Heavy pots stand on this open shelf, low in the middle of a dresser, with up to 200 N on it. It lies among four posts, in a bay 670 mm wide. Measured back from the posts' front, the front posts end at 60 mm and the rear ones begin at 455 mm. Rails at front and rear have rebates 18 mm high, whose walls are at 33 and 467 mm. At the ends, side rails level with the rebates' floors offer ledges 8 mm wide, below panels 724 mm apart. Room humidity runs from 35 to 65% through the year, and sag may be 1 in 200. 40 a year are wanted.

Pots scrape, so I choose solid oak, glued up from boards to 18 mm thick, with the grain along the bay. It then keeps its length and moves only front to back: ±0.75% of 430 mm is 3.2 mm. The shelf is glued in the front rebate alone. It stops 4 mm short of the rear rebate's wall and 5 mm short of the rear posts, so it can grow backward.

The ends reach past the posts, 723 mm overall, to lie on the side rails, and the four corners are notched round the posts. Even if the end ledges carried everything, 200 N at the middle of 708 mm would bend it only about 0.6 mm. It is sawn to size, and the notches are routed with 3.1 mm inside radii.

The part in CadQuery (millimetres):

```python
"""Pot shelf."""

import cadquery as cq

PLY, FIT, PLAY = 6, 0.2, 0.5  # thin panels and tenons, glue fit, room at a groove's floor
SLOT = PLY + FIT
POST = 60
INNER_X = 365
FRONT = -515
CENTRE = 2 * INNER_X - POST
MID_Y = FRONT / 2
SPAN = -FRONT - 2 * POST  # between front and rear posts
RAIL_D, REAR_SET = 45, 15  # cross rails; the rear ones stand in front of the back
FLOOR_T, FLOOR_LAP, SWELL = 18, 12, 4  # floors and shelves have SWELL of room behind


def deck(bay, front, rear, thick):
    """Glued-up oak boards, grain along x, notched round four posts. Its top is z = 0, and y = 0 lies 257.5 mm behind the posts' front, with +y toward the back.
    It may swell between the rebates' walls, front and rear; these two are measured from the dresser's back, 515 mm behind the posts' front."""
    return (
        cq.Workplane("XY")
        .moveTo(0, -SWELL / 2)
        .rect(bay + POST - PLY - 2 * PLAY, SPAN - 2 - SWELL)
        .extrude(-thick)
        .moveTo(0, (front + rear - SWELL) / 2 - MID_Y)
        .rect(bay - 2, rear - front - SWELL)
        .extrude(-thick)
        .edges("|Z")
        .filter(lambda e: abs(e.Center().x) < bay / 2 and abs(e.Center().y) < SPAN / 2)
        .fillet(SLOT / 2)
    )


bay = CENTRE

result = deck(bay, FRONT + RAIL_D - FLOOR_LAP, -REAR_SET - RAIL_D + FLOOR_LAP, FLOOR_T)
```
